Design the removable pipe that takes spent resist, solvent and vapour from a coating machine to a bottle. It slides into a fixed guide, comes out for soaking, and falls 10.6° to the rear.

From the guide's inner end, along the axis:
- guide: bore 19.6, 148 long, flared over its first and last 2 mm;
- pipe's inner end: no nearer than 0.5;
- seal: an EPDM O-ring, 17 x 1.5, carried by the pipe and clear of the flare;
- a 1.5 mm steel flange, welded on at 154, holds the pipe; it stands upright, so 10.6° off square to the pipe's axis;
- behind it, at least 30 of plain 19.05 tube for a compression fitting.

The drain above has a 15 mm bore, which the pipe shouldn't narrow. Loads are its own weight and the hose's pull. Yearly need: 150.

The compression fitting decides the outside: standard 19.05 tube. I take 304 with a 1.65 wall, which resists the solvents, welds to the flange and leaves a 15.75 bore, wider than the drain above.

The lathe faces it to 190. That starts it 0.5 inside the guide and leaves about 34 behind the flange for the fitting.

The O-ring groove is 2 wide and centred 4 from the inner end, so the ring seals beyond the guide's flare. Its root of 17.3 stretches the 17 mm ring slightly, and gives (19.6 − 17.3)/2 = 1.15 for a 1.5 cord, a 23% squeeze. Under the groove 0.775 of wall remains, enough for a line without pressure.

All end edges have a 0.3 chamfer, so the ring and the fitting's ferrule pass them without being cut. These chamfers don't reach the groove's two outer edges, which would nick the ring if they were left sharp: I round them to 0.15, and anything from 0.1 to 0.2 will do.

The part in build123d (millimetres):

```python
"""Waste pipe. Falls to the rear, where a hose leads liquid and vapour to a waste bottle on the house exhaust. It draws out of its guide to be soaked. Origin: the pipe's inner end, 0.5 inside that of the guide."""

from build123d import *

WASTE_PIPE_D = 19.05
WASTE_PIPE_WALL = 1.65
WASTE_PIPE_L = 190
WASTE_PIPE_BORE = WASTE_PIPE_D - 2 * WASTE_PIPE_WALL
TUBE_EDGE = 0.3
PIPE_RING_H = 4
PIPE_GROOVE_D = 17.3
PIPE_GROOVE_W = 2
PIPE_GROOVE_EDGE = 0.15  # radius, 0.1 to 0.2, so that the O-ring isn't nicked
UP = (Align.CENTER, Align.CENTER, Align.MIN)
CUT = Mode.SUBTRACT


def boss(d, z0, z1, places=((0, 0),), mode=Mode.ADD):
    """Round bosses or bores between two heights."""
    with Locations(*[(x, y, z0) for x, y in places]):
        Cylinder(d / 2, z1 - z0, align=UP, mode=mode)


def make_tube(d, bore, length):
    with BuildPart() as tube:
        boss(d, 0, length)
        boss(bore, 0, length, mode=CUT)
        chamfer(tube.edges().filter_by(GeomType.CIRCLE), TUBE_EDGE)
    return tube.part


with BuildPart() as pipe:
    add(make_tube(WASTE_PIPE_D, WASTE_PIPE_BORE, WASTE_PIPE_L))
    with BuildSketch(Plane.XZ), Locations((PIPE_GROOVE_D / 2, PIPE_RING_H)):
        Rectangle(WASTE_PIPE_WALL, PIPE_GROOVE_W, align=(Align.MIN, Align.CENTER))
    revolve(axis=Axis.Z, mode=CUT)
    rims = pipe.edges().filter_by(GeomType.CIRCLE).group_by(SortBy.RADIUS)[-1].sort_by(Axis.Z)
    fillet(rims[1:3], PIPE_GROOVE_EDGE)  # the groove's two, between those of the end chamfers

result = pipe.part
```
